When power fails, a 4 mm steel pin drops beside a robot's motor shaft, 34 mm from its axis, and must catch a part that is clamped on the shaft by friction, so that the shaft slips to rest. The shaft is 25 mm across and turns at up to 3,030 rpm; bronze rings of 25.2 to 36 mm diameter clamp the part from both sides with up to 930 N and let it slip at 4.3 N m, the pin waits 0.7 mm above it, drops 3.5 mm, and may take 2 ms to pass through it, and posts begin 43.8 mm from the axis. It runs dry among electronics, and 15,000 are needed a year.

The pin needs gaps to fall into, so the part is a flat star. Six arms leave 26.6 mm of free travel between arm and pin, which lasts 2.5 ms at 3,030 rpm. With eight arms it would last only 1.6 ms, and the pin could be thrown back.

At 2 mm thick, the pin goes 0.8 mm past the lower face and bears on the whole edge.

The arms reach 38 mm, beyond the pin's outer side at 36 mm and clear of the posts. They taper to 4 mm at the tip, which keeps the mass low where it strikes. At the root, 9 mm wide, the pin's force of 4.3 / 0.034 = 126 N gives 126 × 15 / 26.8 = 71 MPa. That is while it slips. The first blow is far harder, because the star itself has to stop: its 11.7 kg mm² hold 0.59 J at 3,030 rpm. If the arm alone gave, at some 12,000 N/mm, the blow would be √(2 × 590 × 12,000) = 3,800 N, or 2,100 MPa at the root, which is more than hardened C45 bears. The pin and its mount give too, but how much is open. So before the star is made in number, hardened samples must stand repeated catches at 3,030 rpm without a bent or cracked arm.

The hub is 38 mm across, so the bronze rings bear fully, and its 25.2 mm bore turns freely on the shaft.

C45 sheet is blanked and then hardened, because the edges take blows.

The model, in CadQuery:

```python
"""Arm brake star."""

import cadquery as cq

BRAKE_SEAT = 25
BRAKE_DISC = 36
STAR = 2

star_r = 38

finger = (
    cq.Workplane("XY")
    .polyline([(15, -5), (star_r, -2), (star_r, 2), (15, 5)])
    .close()
    .extrude(STAR)
)

star = cq.Workplane("XY").circle(BRAKE_DISC / 2 + 1).extrude(STAR)
for i in range(6):
    star = star.union(finger.rotate((0, 0, 0), (0, 0, 1), i * 60))

star = star.edges("|Z").fillet(1.5)
star = star.cut(cq.Workplane("XY").circle(BRAKE_SEAT / 2 + 0.1).extrude(STAR))

result = star.rotate((0, 0, 0), (0, 0, 1), 30)
```
